The finger carries a gripping pad from a jaw out past the end of the gripper's body. Datum: the jaw's top face and its inner M3 hole, x outward. A second M3 hole is at x 6.35. The jaw's key is 5.69 wide and runs from x -6.175 to 12.475. The pad's post stands at x 22.975: its shoulder rests 3.8 above the jaw's top, and its shank, 12.7 long, is 5.03 mm thick and pressed in over the first 5 mm, and a 4.95 mm pilot below that. The body's end comes as near as x 16.4 when closed, and screw heads beside the key reach 1.75 below the jaw's top. The tray passes 6 mm above it, and M3 cap heads are 3 high. At the post: 58 N of grip, or 111 N straight up, or 86 N sideways. 2,000 a year.

Tray and screw heads leave 3 mm of finger above the jaw; I use 2.6. The 111 N pull then decides the metal. At the outer screw the moment is 111 x 16.6 = 1.84 N m, and the section beside the 3.4 mm hole sees about 320 MPa. That is beyond 6061 aluminium, so the finger is 42CrMo4, bought tempered, milled in two set-ups and nickel-plated.

It is a bar 7.4 mm wide with a 5.74 keyway. The keyway's cheeks reach 1.3 mm down the key and take the sideways load instead of the screws. They stay 0.45 above the neighbouring screw heads. Past the screws the top rises to the post's level.

The outer end is a block 9.5 mm square and 12.7 high, which supports the whole shank. Its inner face stays 1.8 mm from the body when the jaws close.

The model, in CadQuery:

```python
"""Finger. A keyed bar that ends in a block beside the body; origin on the post's axis, on top of the block."""

import cadquery as cq

PLAY = 0.05  # of the keyway on the jaw's key
EDGE = 0.2  # broken edge
STROKE = 3.2  # of each jaw
KEY_W = 5.69
JAW_TOP = 29.5
JAW_GAP = 0.3
JAW_X = JAW_GAP / 2 + STROKE
FINGER_HOLE_X = 9.525
FINGER_PITCH = 6.35
FINGER_XS = (FINGER_HOLE_X, FINGER_HOLE_X + FINGER_PITCH)
FINGER_W, FINGER_UNDER, FINGER_SEAT, FINGER_TOP, FINGER_STEP_X = 7.4, 28.2, 32.1, 33.3, 19.7
KEYWAY_END, KEYWAY_R, FINGER_HOLE = 26.5, 1.6, 3.4
POST_X, BLOCK, BLOCK_H, BLOCK_BEVEL, NECK_R = 32.5, 9.5, 12.7, 1.3, 1
POST_HOLE, POST_LEAD = 5, 0.4


def finger_blank():
    """Seen from above, with the post at the origin."""
    block, bar, tip = BLOCK / 2, FINGER_W / 2, JAW_X - POST_X
    half = [(tip, -bar), (-block, -bar), (-block, -block), (block, -block)]
    neck = cq.selectors.BoxSelector((-block - 0.1, -bar - 0.1, -BLOCK_H), (-block + 0.1, bar + 0.1, 0))
    return (
        cq.Workplane("XY")
        .polyline(half + [(x, -y) for x, y in reversed(half)])
        .close()
        .extrude(-BLOCK_H)
        .edges("|Z")
        .edges(neck)
        .fillet(NECK_R)
    )


under = cq.Workplane("XY", origin=(-BLOCK / 2 - POST_X, 0, FINGER_UNDER - FINGER_TOP - BLOCK_H)).box(
    POST_X, BLOCK, BLOCK_H, centered=(False, True, False)
)
step = cq.Workplane("XY", origin=(FINGER_STEP_X - 2 * POST_X, 0, FINGER_SEAT - FINGER_TOP)).box(
    POST_X, BLOCK, FINGER_TOP - FINGER_SEAT, centered=(False, True, False)
)
keyway = (
    cq.Workplane("XY", origin=(KEYWAY_END - 2 * POST_X, 0, FINGER_UNDER - FINGER_TOP))
    .box(POST_X, KEY_W + PLAY, JAW_TOP - FINGER_UNDER, centered=(False, True, False))
    .edges("|Z")
    .fillet(KEYWAY_R)
)

finger = (
    finger_blank()
    .faces("<Z")
    .edges(">X")
    .chamfer(BLOCK_BEVEL)
    .cut(under)
    .cut(step)
    .cut(keyway)
    .faces(">Z")
    .workplane(origin=(0, 0, 0))
    .pushPoints([(x - POST_X, 0) for x in FINGER_XS])
    .hole(FINGER_HOLE)
    .faces(">Z")
    .workplane(origin=(0, 0, 0))
    .cskHole(POST_HOLE, POST_HOLE + EDGE, 90)
    .faces("<Z")
    .workplane(origin=(0, 0, -BLOCK_H))
    .cskHole(POST_HOLE, POST_HOLE + 2 * POST_LEAD, 90)
)

result = finger
```
